On a servo motor's encoder cover, this housing receives the signal plug and holds a separate block of nine pins. Datum: the cover's flat seat is z = 0, with the plug's centre as origin; y points rearward.

- Cover: a well from x = -7.2 to 7.2 and y = -5.4 to 7.2, corners R2. Round the seat runs a low rim with an opening of 24.05 x 18.25 mm, corners R4.5. The joint is glued and must seal to IP65.
- Plug: slips over a tower 19 x 14 mm, corners R2, its top at z = 5. M2 screws on 15 x 10 mm go into threaded inserts 2.7 across and 3 long.
- Pin block, put in from outside: 10.2 x 7.2 mm with one corner cut, and a T-shaped arm at each end. The arms' heads span 16.8 x 5.1 mm and rest at z = 1.0 or lower.
- About 90 °C.
- 100,000 a year.

The plug fixes both the tower and the screws, and so leaves only 0.65 mm of plastic outside each insert. A glass-filled grade fills such a wall poorly. Unfilled PA6 V0 flows into it and is tough enough not to crack round the brass. It is injection moulded with the inserts in the mould.

A plate 23.8 x 18 mm and 1.2 mm thick sits inside the cover's rim and gives the glue a broad face. Below it, a spigot 1.2 mm deep enters the well with 0.1 mm of play on each side, which places the socket before the glue sets.

The window for the pin block is 10.4 x 7.4 mm, with one corner filled so that the block goes in one way only. Pockets at both ends take its T-heads, which rest on at least 0.9 mm of plastic and carry the push of the plug. The inserts lie 0.3 mm below the tower's top.

The part in CadQuery (millimetres):

```python
"""Encoder socket. z = 0 lies on the cover's dais; y points to the rear."""

import math

import cadquery as cq

FRAME = 60
DRAFT = 0.5
INSERT_D = 2.7
INSERT_L = 3
SIGNAL_PLATE, SIGNAL_PLATE_R = (23.8, 18, 1.2), 4.5
TOWER, TOWER_R, TOWER_H, TOWER_WAIST = (19, 14), 2, 5, (10, 9.1)
SIGNAL_INSERTS, INSERT_SINK, INSERT_SINK_R = (15, 10), 0.3, 1.9
MOUTH, KEY, MOUTH_SLOT = (10.4, 7.4), (1.7, 1.7), (5, 7.9)
END_NOTCH_W, PANEL, PANEL_Y, PANEL_DEPTH = 4.2, (6.4, 1.8), 5.8, 0.15
TEE_NECK, TEE_HEAD, TEE_ROOT, TEE_SEAT = (12.4, 3.2), (17, 5.3), 5.8, 0.9
WELL_X, WELL_Y, WELL_R, WELL_SPIGOT = 7.2, (-5.4, 7.2), 2, 1.2


def rounded(width, height, radius):
    return cq.Sketch().rect(width, height).vertices().fillet(radius)


def drafted(x0, x1, y0, y1, floor, sized_at_floor=True):
    """A pocket from the tower's top to the floor, narrowing downward, with its size given at the floor or the top."""
    depth = TOWER_H - floor
    spread = 2 * depth * math.tan(math.radians(DRAFT)) if sized_at_floor else 0
    return (
        cq.Workplane("YX", origin=((x0 + x1) / 2, (y0 + y1) / 2, TOWER_H))
        .rect(y1 - y0 + spread, x1 - x0 + spread)
        .extrude(depth, taper=DRAFT)
    )


def centred(size, floor):
    return drafted(-size[0] / 2, size[0] / 2, -size[1] / 2, size[1] / 2, floor)


def mouth():
    """The encoder socket's window, keyed at one corner, with a neck at each end."""
    x, y = MOUTH[0] / 2, MOUTH[1] / 2
    return (
        drafted(-x, x, -y, y - KEY[1], -WELL_SPIGOT)
        .union(drafted(KEY[0] - x, x, -y, y, -WELL_SPIGOT))
        .union(centred(TEE_NECK, -WELL_SPIGOT))
    )


play = 0.1
spigot = (
    cq.Workplane("XY", origin=(0, (WELL_Y[0] + WELL_Y[1]) / 2, -WELL_SPIGOT))
    .placeSketch(rounded(2 * (WELL_X - play), WELL_Y[1] - WELL_Y[0] - 2 * play, WELL_R - play))
    .extrude(WELL_SPIGOT)
)
tower = (
    cq.Workplane("XY", origin=(0, 0, SIGNAL_PLATE[2]))
    .placeSketch(rounded(*TOWER, TOWER_R))
    .extrude(TOWER_H - SIGNAL_PLATE[2], taper=DRAFT)
)
socket = (
    cq.Workplane("XY")
    .placeSketch(rounded(SIGNAL_PLATE[0], SIGNAL_PLATE[1], SIGNAL_PLATE_R))
    .extrude(SIGNAL_PLATE[2])
    .union(spigot)
    .union(tower)
)

waist = drafted(-TOWER_WAIST[0] / 2, TOWER_WAIST[0] / 2, TOWER_WAIST[1] / 2, TOWER[1], SIGNAL_PLATE[2])
socket = socket.cut(waist).cut(waist.mirror("XZ"))
socket = socket.cut(mouth())
tee_head = drafted(TEE_ROOT, TEE_HEAD[0] / 2, -TEE_HEAD[1] / 2, TEE_HEAD[1] / 2, TEE_SEAT, sized_at_floor=False)
socket = socket.cut(tee_head).cut(tee_head.mirror("YZ"))

# the pit in the key is shallow
pit = cq.Workplane("XY").box(1.3, 1.2, 1).translate(
    (KEY[0] / 2 - MOUTH[0] / 2 - 0.3, MOUTH[1] / 2 - KEY[1] / 2 + 0.25, TOWER_H)
)
socket = socket.cut(pit)
socket = socket.cut(centred(MOUTH_SLOT, SIGNAL_PLATE[2]))

# the inserts and both end walls lie a little under the top
under_top = cq.Workplane("XY", origin=(0, 0, TOWER_H - INSERT_SINK))
sinks = (
    under_top.rarray(SIGNAL_INSERTS[0] + 2, SIGNAL_INSERTS[1] + 2, 2, 2)
    .rect(2 * INSERT_SINK_R + 2, 2 * INSERT_SINK_R + 2)
    .extrude(INSERT_SINK)
    .edges("|Z")
    .fillet(INSERT_SINK_R)
)
end_notches = under_top.rect(FRAME, END_NOTCH_W).extrude(INSERT_SINK)
inserts = under_top.rarray(*SIGNAL_INSERTS, 2, 2).circle(INSERT_D / 2).extrude(-INSERT_L)
socket = socket.cut(sinks).cut(end_notches).cut(inserts)

# a sunk panel in each waist
panels = (
    cq.Workplane("XY", origin=(0, 0, SIGNAL_PLATE[2]))
    .pushPoints([(0, PANEL_Y), (0, -PANEL_Y)])
    .slot2D(*PANEL)
    .extrude(-PANEL_DEPTH)
)
socket = socket.cut(panels)

result = socket
```
